Job: keep product from escaping along the sliding stem of a sanitary relief valve.

The stem is 20 mm, polished, and moves 20 mm. Round it the valve's cap has a 28 mm pocket, open to the product. Measured from that open face, a 30 mm groove runs from 4.5 to 8.5 deep. At 8.5 a plastic bush with a 20.3 mm bore closes the pocket from behind.

Product reaches 121 °C and cleaning steam 140 °C for half an hour. Pressure runs from vacuum to 10 bar. Nothing may collect in front of the seal. It should drag little, since drag spoils the pressure at which the valve shuts again. It is changed by hand, and we need 1,000 a year plus spares.

EPDM stands steam and cleaning agents, and compression moulding gives the whole shape in one piece. The mould parts at the outside of the flange, away from both lips.

Both lips lie at the open face, so no gap faces the product. The inner one is 0.3 mm a side tight on the stem, the outer 0.5 mm a side tight in the pocket. A cove 0.8 mm deep between them lets them flex, and the product's pressure pushes them on.

Behind its lip the bore widens to 21.6 mm, so only the lip rubs. I estimate 50 N of lip force all round, some 7.5 N of drag at a friction of 0.15; to be tested.

A flange, 30 mm across and 4 mm thick, sits in the groove and holds against vacuum. Rubber this soft folds in by hand, and once the stem is through, the flange has no room to fold out again.

The part in CadQuery (millimetres):

```python
"""Stem seal. A shallow cove in its face lets both lips flex and the product press them on; the stem keeps the flange in its groove."""

import cadquery as cq

PLAY = 0.2
BUSH_COLLAR_R = 14
STEM_SEAL_R, STEM_SEAL_FLANGE, STEM_SEAL_H, STEM_SEAL_TIGHT = 15, 4, 8.5, 0.5  # its outer lip is that tight in the cap
LIP_TIGHT, LIP_LAND, LIP_H, LIP_RELIEF, LIP_COVE = 0.3, 0.5, 2.5, 0.8, 1  # only its inner lip touches the stem, with 50 N all round
STEM_R = 10

neck, lip, bore, rim = STEM_SEAL_H - STEM_SEAL_FLANGE, STEM_R - LIP_TIGHT, STEM_R + LIP_RELIEF, BUSH_COLLAR_R + STEM_SEAL_TIGHT
fillet = 0.8

seal = (
    cq.Workplane("XZ")
    .moveTo(lip, 0)
    .lineTo(rim, 0)
    .lineTo(rim, 2 * LIP_LAND)
    .lineTo(BUSH_COLLAR_R, LIP_H)
    .lineTo(BUSH_COLLAR_R, neck)
    .lineTo(STEM_SEAL_R, neck)
    .lineTo(STEM_SEAL_R, STEM_SEAL_H - fillet)
    .tangentArcPoint((STEM_SEAL_R - fillet, STEM_SEAL_H), relative=False)
    .lineTo(bore, STEM_SEAL_H)
    .lineTo(bore, LIP_H)
    .lineTo(lip, LIP_LAND)
    .close()
    .revolve(360, (0, 0, 0), (0, 1, 0))
)
cove = (
    cq.Workplane("XZ")
    .moveTo((lip + rim) / 2, -PLAY)
    .circle(LIP_COVE)
    .revolve(360, (0, 0, 0), (0, 1, 0))
)

result = seal.cut(cove)
```
